Eight fruit ride on a turntable past a probe that presses down on each. Design the piece that carries them and also tells a switch where each fruit is. Datum: the turntable's axis, z 0 on top of its disc.

- Fruit centres at radius 129, every 45° from 22.5°: kiwis 72–75 mm long, lying radially, 50–57 mm across; round fruit 65–90 mm.
- Lowest point of a kiwi at z 2. The probe presses with 128 N; the disc is propped beneath that point.
- Disc: 285 mm across and 4 mm thick, with four 3.4 mm holes at radius 99 on the axes, and between them four radial slots 8 x 5.15 mm.
- Switch roller: 4.8 mm diameter, from z 0 to 3.2. It must be pushed out to radius 145, within 0.6 mm, for each fruit, and let in to 143.2 between fruits.
- The switch's holder comes as near as radius 146.
- The tray is lowered past the roller at any angle.
- Juice must run away from the switch.
- 100 a year.

One ring can be both cradle and cam. It is 290 mm across, 8 mm thick, with eight lobes on its rim and 27 mm slots between them. The lobes push the roller out; in the slots it falls back.

Each lobe has a nest 6 mm deep, with radii of 54 mm along the fruit and 31 mm across, so a kiwi settles on the probe line. The 2 mm floor lies on the disc and only passes the 128 N on. A shallow scoop surrounds the nest, and a gutter leads juice inward.

Doubly curved nests would be slow to mill, and a mould doesn't pay at 100 a year. The ring is too wide for our filament printer, so it is sintered in PA12.

Nylon swells with water. Four 5 mm pegs in the disc's radial slots keep the ring centred while it grows. Pegs and rim are skimmed in one holding, since the switch allows only 0.6 mm. Under the rim a bevel, 1.6 mm high, pushes the roller aside when the tray comes down.

The model, in CadQuery:

```python
"""Cup ring. Eight lobes, each with a nest on the probe line; the slots between them work the index switch."""

import math
import cadquery as cq

CLEAR = {2: 2.4, 2.5: 2.9, 3: 3.4, 4: 4.5, 5: 5.5}
lead_in = 0.4
probe_x = 129
disc_d = 285
ring_d, ring_bore, ring_t, lobe_ramp = 290, 184, 8, 1.6
cups, cup_along_r, cup_across_r, cup_depth = 8, 54, 31, 6
scoop_r, scoop_depth, scoop_end, gutter_r = 160, 1.5, 122, 3
cup_step = 360 / cups
slot_root, slot_w, slot_r, lobe_r = 107, 27, 12, 13
ring_screw_r, ring_screws, ring_seat = 99, 4, 7
peg_d = 5
peg_l = 3


def trough(r, start, end, z):
    """A round-ended bar along x, whose lowest line lies at z."""
    d = r * math.sqrt(0.5)
    return (
        cq.Workplane("XY")
        .workplane(offset=z + r)
        .moveTo(start - r, 0)
        .threePointArc((start - d, d), (start, r))
        .lineTo(end, r)
        .threePointArc((end + d, d), (end + r, 0))
        .close()
        .revolve(360, (0, 0, 0), (1, 0, 0))
    )


def cup_hollow():
    """What one cup takes out of the ring, on +x: the nest, the scoop round it and the gutter."""
    floor, centre = ring_t - cup_depth, ring_t - cup_depth + cup_across_r
    half = math.sqrt(cup_along_r**2 - (cup_along_r - cup_across_r) ** 2)
    nest = (
        cq.Workplane("XY")
        .workplane(offset=centre)
        .moveTo(probe_x - half, 0)
        .threePointArc((probe_x, cup_across_r), (probe_x + half, 0))
        .close()
        .revolve(360, (0, 0, 0), (1, 0, 0))
    )
    gutter = (
        cq.Workplane("YZ")
        .workplane(offset=probe_x - 4)
        .center(0, floor - 0.4 + ring_t)
        .slot2D(2 * ring_t, 2 * gutter_r, 90)
        .extrude(ring_bore / 2 - probe_x)
    )
    scoop = trough(scoop_r, ring_bore / 2 - 10, scoop_end, ring_t - scoop_depth)
    return nest.union(scoop).union(gutter)


rim, ramp = ring_d / 2, disc_d / 2

slots = (
    cq.Workplane("XY")
    .polarArray(slot_root + rim / 2, 0, 360, cups)
    .rect(rim, slot_w)
    .extrude(ring_t)
    .edges("|Z")
    .fillet(slot_r)
)
under_ramp = (
    cq.Workplane("XZ")
    .polyline([(ramp, 0), (2 * rim - ramp, 0), (2 * rim - ramp, 2 * lobe_ramp)])
    .close()
    .revolve(360, (0, 0, 0), (0, 1, 0))
)
pegs = (
    cq.Workplane("XY")
    .polarArray(ring_screw_r, cup_step, 360, ring_screws)
    .circle(peg_d / 2)
    .extrude(-peg_l)
    .faces("<Z")
    .edges()
    .chamfer(lead_in)
)

ring = (
    cq.Workplane("XY")
    .circle(rim)
    .circle(ring_bore / 2)
    .extrude(ring_t)
    .cut(slots)
    .edges("|Z")
    .filter(lambda e: math.hypot(e.Center().x, e.Center().y) > rim - 0.1)
    .fillet(lobe_r)
    .cut(under_ramp)
    .union(pegs)
)

hollow = cup_hollow()
for i in range(cups):
    ring = ring.cut(hollow.rotate((0, 0, 0), (0, 0, 1), (i + 0.5) * cup_step))

screw_holes = (
    cq.Workplane("XY")
    .polarArray(ring_screw_r, 0, 360, ring_screws)
    .circle(CLEAR[3] / 2)
    .extrude(ring_t)
)
seat = cq.Solid.makeCone(3.1, 3.6, ring_t - ring_seat)
screw_seats = (
    cq.Workplane("XY")
    .workplane(offset=ring_seat)
    .polarArray(ring_screw_r, 0, 360, ring_screws)
    .eachpoint(lambda loc: seat.moved(loc))
)

result = ring.cut(screw_holes).cut(screw_seats)
```
